- Closes the electrical bay in the tail of a seeding drone, and the tops of the two arm blocks beside it.
- Datum: x from the centreline, y aft from the aircraft's middle, z above the floor, in mm.
- The bay's rim is at z = 776. Its corners are (±170, 238), (±170, 300) and (±112, 378).
- A foam gasket 4.5 wide and 2 thick lies on that rim and seals when squeezed to 1.4.
- Each arm block reaches out to x = 248 between y = 241 and 335. A 14 mm access hole at (±233, 267) must be covered; it lies outside the gasket.
- M4 threaded posts: (±48, 264) and (±78, 352) with tops at z = 774; (±184, 275) with tops at z = 776.
- Screws: M4 x 10 button heads, 7.6 across, each on a bonded sealing washer 7.2 across and 1 thick.
- A battery lifts out in front; its face is at y = 232.5.
- Sun, rain, water jets and fertiliser dust.
- 1,000 a year.

The cover lives in the sun and must keep water jets out, so I mould it in ASA, which weathers well, with a 2 mm wall. A raised, faceted middle is stiffer than a flat sheet of that thickness.

The screws must not crush the gasket. Each stands in a well whose 2.3 mm floor lands on its post, and the sealing edge is then at z = 777.4, exactly 1.4 above the rim.

The arm blocks lie outside the gasket, yet the cover spans them. A rib on each side therefore carries the sealing edge straight on across the block, and the access holes stay on the wet side.

The six holes are 4.8 mm for M4, to take up moulding scatter. Four of them open into the bay inside the gasket, and only the sealing washers under the screw heads keep water out there, so no screw goes in without its washer. The gate enters on a small pad at the front edge, so its stub stays off the gasket. The pad stands out only 1.2 mm, clear of the battery.

The model, in build123d:

```python
"""Tail cover."""

import functools
import math
from build123d import *

COVE = 1
SMALL_COVE = 0.7
SWEEP = 21
SIDE_ROOT_X, SIDE_ROOT_Y, END_ROOT_Y = 238, 305, 415
LOW_ARM_Z, END_ARM_Z, HIGH_ARM_Z = 661, 707, 736
SIDE_REACH, END_REACH = 663, 475
SIDE_FOLD, END_FOLD = 90 + SWEEP, 90
FLANGE_Y = (-27, 44)
RAIL_X = 170
NOSE_HIP = (RAIL_X, -180)
TAIL_FRONT, TAIL_HIP, TAIL_END, TAIL_TOP = 238, (RAIL_X, 300), (112, 378.4), 776
WING_SHROUD = -35
WING_TIP_X = -6
GASKET_T = 1.4
COVER_WALL = 2.3
TAIL_COVER_WALL = 2
COVER_HOLE_D = 4.8
WELL_DRAFT = 0.7
TAIL_GATE_PAD = (20, 1.2, 2)  # keeps the gate's vestige off the gasket
TAIL_HUMP_Z = 815
TAIL_POSTS = [(48, 264), (78, 352)]
WING_POSTS = [(184, 275)]
ADD = Mode.ADD
CUT = Mode.SUBTRACT
UP, DOWN = (0, 0, 1), (0, 0, -1)
piece = functools.cache


def tan(degrees):
    return math.tan(math.radians(degrees))


def both_sides(half):
    """A half outline, or a list of places, with its mirror image across x = 0."""
    return [*half, *[(-x, y) for x, y in reversed(half) if x]]


def anticlockwise(points):
    area = sum(a[0] * b[1] - a[1] * b[0] for a, b in zip(points, [*points[1:], points[0]]))
    return list(points) if area > 0 else list(points)[::-1]


def inset(points, by):
    """The polygon with each side moved inward."""
    ring, moved = [Vector(*p) for p in anticlockwise(points)], []
    for before, here, after in zip([ring[-1], *ring], ring, [*ring[1:], ring[0]]):
        m, n = (Vector(UP).cross(side.normalized()) for side in (here - before, after - here))
        moved.append(tuple(here + (m + n) * (by / (1 + m.dot(n))))[:2])
    return moved


def oblong(x0, x1, y0, y1):
    return [(x0, y0), (x1, y0), (x1, y1), (x0, y1)]


def drafted(outline, start, end, draft):
    """A prism from z = start to z = end that narrows as it goes; outline is a polygon or a sketch."""
    high = abs(end - start)
    if isinstance(outline, list):
        near = [(*p, start) for p in anticlockwise(outline)]
        far = [(*p, end) for p in inset(outline, high * tan(draft))]
        sides = [(near[k - 1], near[k], far[k], far[k - 1]) for k in range(len(near))]
        return Solid(Shell([Face(Wire.make_polygon(corners)) for corners in (near, far, *sides)])).fix()
    face = outline.face() if end > start else outline.face().mirror(Plane.XZ)
    face = face if face.normal_at().Z > 0 else -face
    solid = Solid.extrude_taper(face, (0, 0, high), draft) if draft else Solid.extrude(face, (0, 0, high))
    return Location((0, 0, start), (0 if end > start else 180, 0, 0)) * solid


def pad(outline, start, end, draft=0.0, mode=ADD, on=Plane.XY):
    """Extrudes an outline along the normal of a plane, with draft."""
    add(on * drafted(outline, start, end, draft), mode=mode)


def pegs(places, d, start, end, draft=0.0, mode=ADD, on=Plane.XY):
    """Round bosses or cored holes, d across at start."""
    high, way = abs(end - start), UP if end > start else DOWN
    planes = [Plane((*at, start), z_dir=way) for at in places]
    add([on * (Solid.make_cone(d / 2, d / 2 - high * tan(draft), high, p) if draft else Solid.make_cylinder(d / 2, high, p)) for p in planes], mode=mode)


def holes(places, d, start, end, on=Plane.XY):
    pegs(places, d, start, end, mode=CUT, on=on)


def facet(a, b, c, inside):
    """The plane through three points, facing away from a point inside."""
    a, b, c = Vector(a), Vector(b), Vector(c)
    normal = (b - a).cross(c - a)
    return Plane(a, z_dir=normal if normal.dot(a - Vector(inside)) > 0 else -normal)


def paired(planes):
    flip = lambda v: (-v.X, v.Y, v.Z)
    return [*planes, *[Plane(flip(p.origin), z_dir=flip(p.z_dir)) for p in planes if abs(p.z_dir.X) > 1e-6]]


def faceted(planes, less=0.0):
    """The convex body behind all the planes, each moved inward by less."""
    with BuildPart() as body:
        Box(2400, 2400, 2400)
        for plane in planes:
            split(bisect_by=plane.offset(-less), keep=Keep.BOTTOM)
    return body.part


def coved(room, mouth=None, radius=COVE):
    """A pocket's room with all its edges rounded but those of its mouth, the face that lies furthest along that way."""
    rim = room.faces().filter_by(Plane((0, 0, 0), z_dir=mouth)).sort_by(Axis((0, 0, 0), mouth))[-1].edges() if mouth else []
    sides = {edge: [face for face in room.faces() if edge in face.edges()] for edge in room.edges() if edge not in rim}
    kink = lambda edge: sides[edge][0].normal_at(edge @ 0.5).get_angle(sides[edge][-1].normal_at(edge @ 0.5))
    return room.fillet(radius, [edge for edge in sides if kink(edge) > 5])


STATIONS = [
    ((0, -END_ROOT_Y, END_ARM_Z), -90, -90, END_REACH, END_FOLD),
    ((SIDE_ROOT_X, -SIDE_ROOT_Y, LOW_ARM_Z), -SWEEP, 0, SIDE_REACH, SIDE_FOLD),
    ((SIDE_ROOT_X, SIDE_ROOT_Y, HIGH_ARM_Z), SWEEP, 180, SIDE_REACH, SIDE_FOLD),
    ((0, END_ROOT_Y, END_ARM_Z), 90, -90, END_REACH, END_FOLD),
    ((-SIDE_ROOT_X, SIDE_ROOT_Y, HIGH_ARM_Z), 180 - SWEEP, 0, SIDE_REACH, SIDE_FOLD),
    ((-SIDE_ROOT_X, -SIDE_ROOT_Y, LOW_ARM_Z), 180 + SWEEP, 180, SIDE_REACH, SIDE_FOLD),
]
ARMS = [Location(root, (0, 0, heading)) for root, heading, *_ in STATIONS]
TAIL_PLAN = both_sides([(RAIL_X, TAIL_FRONT), TAIL_HIP, TAIL_END])


def on_wing(x, y, rear=False):
    """A point of the front side arm's frame in plan; rear gives its twin on the rear arm."""
    at = (ARMS[1] * Pos(x, y)).position
    return at.X, -at.Y if rear else at.Y


def wing_plan(rear):
    tip = [on_wing(-125, WING_SHROUD, rear), on_wing(WING_TIP_X, WING_SHROUD, rear), on_wing(WING_TIP_X, FLANGE_Y[1], rear)]
    return [*tip, (228, TAIL_FRONT + 3.3), (tip[0][0], TAIL_FRONT + 2)] if rear else [*tip, (228, -TAIL_FRONT - 2), (160, NOSE_HIP[1] - 6), (tip[0][0], NOSE_HIP[1] - 6)]


TAIL_RIM = both_sides([(RAIL_X, TAIL_FRONT + 0.5), wing_plan(True)[3], *wing_plan(True)[2:0:-1], on_wing(-69.5, WING_SHROUD, True), TAIL_END])
TAIL_SEAL = both_sides([TAIL_RIM[0], TAIL_HIP, TAIL_END])


def tail_hump(less=0.0):
    inside, low = (0, 310, TAIL_TOP), TAIL_TOP + 6
    facets = [facet((150, 0, low), (150, 1, low), (80, 0, TAIL_HUMP_Z), inside), facet((0, 243, low), (1, 243, low), (0, 262, TAIL_HUMP_Z), inside),
              facet((0, 373, low), (1, 373, low), (0, 325, TAIL_HUMP_Z), inside), facet((143, 308, low), (103, 373, low), (70, 315, TAIL_HUMP_Z), inside)]
    return faceted([*paired(facets), Plane((0, 0, TAIL_HUMP_Z)), Plane((0, 0, low - 1 - 2 * less), z_dir=DOWN)], less)


@piece
def make_tail_cover():
    """A rib on each side carries the sealing lip on across the arm block."""
    foot, z = TAIL_TOP + GASKET_T, TAIL_TOP - 2
    ceiling = foot + 6 - TAIL_COVER_WALL
    with BuildPart() as wings:
        pad(inset(TAIL_RIM, TAIL_COVER_WALL), foot, ceiling, 3)
        pad(inset(TAIL_SEAL, -0.3), ceiling + 1, foot - 1, 3, CUT)
    with BuildPart() as cover:
        pad(TAIL_RIM, foot, foot + 6, 3)
        add(tail_hump())
        fillet(cover.edges(Select.NEW), COVE)
        wide, out, high = TAIL_GATE_PAD
        pad(oblong(-wide / 2, wide / 2, TAIL_RIM[0][1] - out, TAIL_RIM[0][1] + 1), foot, foot + high, 3)
        add([coved(room, DOWN) for room in (drafted(inset(TAIL_SEAL, TAIL_COVER_WALL), foot, ceiling, 3), *wings.solids(), tail_hump(TAIL_COVER_WALL))], mode=CUT)
        crown = tail_hump(TAIL_COVER_WALL / 2) + drafted(inset(TAIL_PLAN, 5), z, foot + 5, 0)
        add([Solid.make_cone(6.1, 7.1, 70, Plane((x, y, z))) & crown for x, y in both_sides(TAIL_POSTS)])
        fillet(cover.edges(Select.NEW), SMALL_COVE)
        pegs(both_sides(WING_POSTS), 12.8, foot + 5, TAIL_TOP, 1)
        fillet(cover.edges(Select.NEW), COVE)
        for posts, floor in ((TAIL_POSTS, z), (WING_POSTS, TAIL_TOP)):
            pegs(both_sides(posts), 10.4, floor + COVER_WALL + 70, floor + COVER_WALL, WELL_DRAFT, CUT)
            holes(both_sides(posts), COVER_HOLE_D, floor, floor + COVER_WALL)
    return cover.part


result = make_tail_cover()
```
